A toy scorpion's claw is a thin polycarbonate shell beside a moulded ABS arm. This piece joins the shell's outer edge to the tip of the arm, from underneath.

All the sockets that it meets open downward in one plane. Put the datum midway between the shell's two sockets, which lie at x = ±24.3, y = 0. The arm's two sockets lie at x = ±5, y = 3.7. Each is 7.8 mm in diameter and takes a peg at least 3.7 mm long. On its underside, the piece should offer one more 7.8 mm socket for a loose kit pin with a 3.7 mm peg.

It is pushed on and pulled off by hand. If someone lifts the robot by its claw, one end may see 9 N. The same piece must suit the left and right claws, 40,000 a year in total.

Four pegs in one plane make this a flat bar that pushes on in one movement. I mould it in ABS, like the arm. It is bent: its middle lies 4.7 mm off the line between the end pegs, which brings it under the arm's sockets. It is symmetrical about the bend, so one piece suits both claws.

The two pegs for the arm have crush ribs for grip. The two for the shell are plain, because ribs would craze polycarbonate.

The bar is 10.5 mm wide and 6.4 mm thick, cored from below to walls of about 1.8 mm so that it cools evenly. With 9 N on an end peg, 19.7 mm from the nearest arm peg, the bending moment is 177 N mm. The channel's section modulus is about 31 mm³, which gives under 6 MPa.

The spare socket sits under the bend, 4.3 mm deep. The cores stop 1.6 mm short of it, which leaves it a full wall. All features draw up or down, so the mould needs no slides.

The part in build123d (millimetres):

```python
"""Claw bar. A bent bar under the claw plate, from its top: two pegs for the plate, two for the arm, and a socket under the bend."""

import functools
import math
from build123d import *

PITCH = 10
HALF = PITCH / 2
ROD_W = 9.9
DRAFT = 0.6
HOLE_D, LEAD_IN = 7.8, 0.3
GRIP_L = 2.8  # the part of a seat or peg that has no draft
GRIP = 0.06
PEG_D, PEG_L, PEG_BORE = HOLE_D + GRIP, 3.7, 5.4
RIB_CRUSH, RIB_R = 0.2, 0.6  # crush ribs on the two pegs for the arm: tight by twice the moulding tolerance
PLATE_SOCKETS = [(41, -3), (28.5, -50)]
CLAW_PLATE_AT, CLAW_PLATE_ANGLE = (32.8, -40.5, -7), -20.5
BAR_T, BAR_BEND = 6.4, 4.7


def polar(centre, radius, angle):
    return centre[0] + radius * math.cos(math.radians(angle)), centre[1] + radius * math.sin(math.radians(angle))


def bearing_to(start, end):
    return math.degrees(math.atan2(end[1] - start[1], end[0] - start[0]))


def turned(profile):
    """A solid of revolution about z, from (radius, z) corners."""
    with BuildPart() as solid:
        with BuildSketch(Plane.XZ):
            Polygon(*profile, align=None)
        revolve(axis=Axis.Z)
    return solid.part


def crush_ribs(low, high):
    """Four ribs along a peg, whose crests give way in the seat."""
    with BuildPart() as ribs:
        with BuildSketch(Plane.XY.offset(low)):
            with PolarLocations((HOLE_D + RIB_CRUSH) / 2 - RIB_R, 4, start_angle=45):
                Circle(RIB_R)
        extrude(amount=high - low)
    return ribs.part


@functools.cache
def kit_peg(root=0.4, ribbed=True):
    """A hollow peg, rising from a grid plane at z = 0. One that goes into polycarbonate has no ribs, which would craze the seat."""
    with BuildPart() as peg:
        add(turned([(0, -root), (PEG_D / 2, -root), (PEG_D / 2, GRIP_L), (PEG_D / 2 - LEAD_IN, PEG_L), (PEG_BORE / 2 + 0.05, PEG_L), (PEG_BORE / 2, 0), (0, 0)]))
        if ribbed:
            add(crush_ribs(-root, GRIP_L - 0.1))
    return peg.part


def on_claw_plate(x, y):
    """A point of the left plate, in the arm's plan."""
    return polar(CLAW_PLATE_AT[:2], math.hypot(x, y), bearing_to((0, 0), (x, y)) + CLAW_PLATE_ANGLE)


BAR_ENDS = [on_claw_plate(*socket) for socket in PLATE_SOCKETS]
BAR_HALF = math.dist(*BAR_ENDS) / 2

bend, ends = (0, BAR_BEND), [(-BAR_HALF, 0), (BAR_HALF, 0)]
with BuildPart() as bar:
    with BuildSketch(Plane.XY.offset(-0.1)):
        for end in ends:
            with Locations(tuple((a + b) / 2 for a, b in zip(bend, end))):
                SlotCenterToCenter(math.dist(bend, end), ROD_W + 0.6, rotation=bearing_to(bend, end))
    extrude(amount=-BAR_T, taper=DRAFT)
    for end in ends:  # cored from below
        with BuildSketch(Plane.XY.offset(-1.9)):
            with Locations(polar(end, (math.dist(bend, end) - 9) / 2, bearing_to(end, bend))):
                SlotCenterToCenter(math.dist(bend, end) - 9, ROD_W - 3, rotation=bearing_to(bend, end))
        extrude(amount=-BAR_T, taper=-DRAFT, mode=Mode.SUBTRACT)
    with Locations((*bend, -BAR_T - 0.1)):
        add(turned([(0, 0), (HOLE_D / 2, 0), (HOLE_D / 2, GRIP_L), (HOLE_D / 2 - 0.1, PEG_L + 0.6), (0, PEG_L + 0.6)]), mode=Mode.SUBTRACT)
    with Locations(*ends):
        add(kit_peg(ribbed=False))
    with Locations((-HALF, BAR_BEND - 1), (HALF, BAR_BEND - 1)):
        add(kit_peg())

result = bar.part
```
